Small gear on a motor shaft, which turns a lander's digging arm about its vertical axis. One a year.

Measured from the motor's face, along the shaft:

- The shaft is Ø6 with a flat 0.5 mm deep, and ends at 18.5 mm. A mounting plate takes up the first 3 mm.
- The mating gear is brass, module 1, 20°, with 68 teeth. It lies between 5.5 and 13 mm, and its axis is 42.5 mm away.
- The motor gives 1.2 N m. A slipping ring in the large gear limits the load from a knocked arm to 8 N m at that gear.
- The pinion must come off the shaft from its free end, with the motor in place.
- Slow, occasional running, indoors or in dry air.

The centre distance leaves 17 teeth: 2 × 42.5 − 68. At 20° that is about the fewest that can be cut without noticeable undercut.

A knock is the worst load: 8 N m / 0.034 m = 235 N at the teeth. Over the gear's 7.5 mm width that gives about 235 / (7.5 × 0.3) = 104 MPa at the root, which 303 stainless steel carries. It also runs well against brass and doesn't rust.

The teeth are 9.5 mm wide, 1 mm more than the gear at each side, so small errors in height don't lose contact. Below them is a Ø14 hub, smaller than the 14.5 mm root circle, so the hob runs out freely. An M3 set screw in the hub bears on the shaft's flat, 16.5 mm from the motor's face. The 4 mm wall holds all but its tip. The blank is turned, then hobbed, then tapped.

The part in FreeCAD (millimetres):

```python
"""Slew pinion. The motor's face lies at z = -48, and its shaft points toward -z."""

from math import acos, cos, degrees, radians, sin, tan

import FreeCAD as App
import Part
from FreeCAD import Vector

LEAD = 0.5  # lead-in chamfer
WORM_SHAFT_D = 6
MODULE = 1
PINION_TEETH = 17
BACKLASH = 0.1
GEAR_Z = (-61, -53.5)
GEAR_HUB_Z = -68
PINION_SET_Z = -64.5
X = Vector(1, 0, 0)
Z = Vector(0, 0, 1)


def polar(r, angle, z=0):
    return Vector(r * cos(radians(angle)), r * sin(radians(angle)), z)


def gear_outline(teeth, z):
    """Involute teeth of 20 degrees, one of them on +x."""
    pitch_r = MODULE * teeth / 2
    base, root, tip = pitch_r * cos(radians(20)), pitch_r - 1.25 * MODULE, pitch_r + MODULE

    def involute(r):
        a = acos(min(base / r, 1))
        return tan(a) - a

    def half(r):
        return 90 / teeth + degrees(involute(pitch_r) - involute(r) - BACKLASH / (2 * pitch_r))

    def arc(*points):
        return Part.Arc(*points).toShape()

    start = max(base, root)
    middle = (start + tip) / 2
    edges = []
    for k in range(teeth):
        a = 360 * k / teeth
        if start > root:
            edges.append(Part.LineSegment(polar(root, a - half(root), z), polar(start, a - half(root), z)).toShape())
        edges.append(arc(*[polar(r, a - half(r), z) for r in (start, middle, tip)]))
        edges.append(arc(*[polar(tip, a + s * half(tip), z) for s in (-1, 0, 1)]))
        edges.append(arc(*[polar(r, a + half(r), z) for r in (tip, middle, start)]))
        if start > root:
            edges.append(Part.LineSegment(polar(start, a + half(root), z), polar(root, a + half(root), z)).toShape())
        edges.append(arc(
            polar(root, a + half(root), z),
            polar(root, a + 180 / teeth, z),
            polar(root, a + 360 / teeth - half(root), z),
        ))
    return Part.Face(Part.Wire(edges))


top = GEAR_Z[1] + 1
gear = gear_outline(PINION_TEETH, GEAR_Z[0] - 1).extrude(Z * (GEAR_Z[1] - GEAR_Z[0] + 2))

hub = Part.makeCylinder(14 / 2, GEAR_Z[0] - GEAR_HUB_Z, Vector(0, 0, GEAR_HUB_Z))
hub = hub.makeChamfer(LEAD, [e for e in hub.Edges if abs(e.CenterOfMass.z - GEAR_HUB_Z) < 0.01])

part = gear.fuse(hub).removeSplitter()

# shaft bore and its lead-in
part = part.cut(Part.makeCylinder(WORM_SHAFT_D / 2, top - GEAR_HUB_Z, Vector(0, 0, GEAR_HUB_Z)))
mouth_r = WORM_SHAFT_D / 2 + LEAD
part = part.cut(Part.makeCone(0, mouth_r, mouth_r, Vector(0, 0, top - mouth_r)))

# set screw hole, from the bore out through the hub's +x side
part = part.cut(Part.makeCylinder(3 / 2, 8, Vector(0, 0, PINION_SET_Z), X))

result = part
Part.show(result)
```
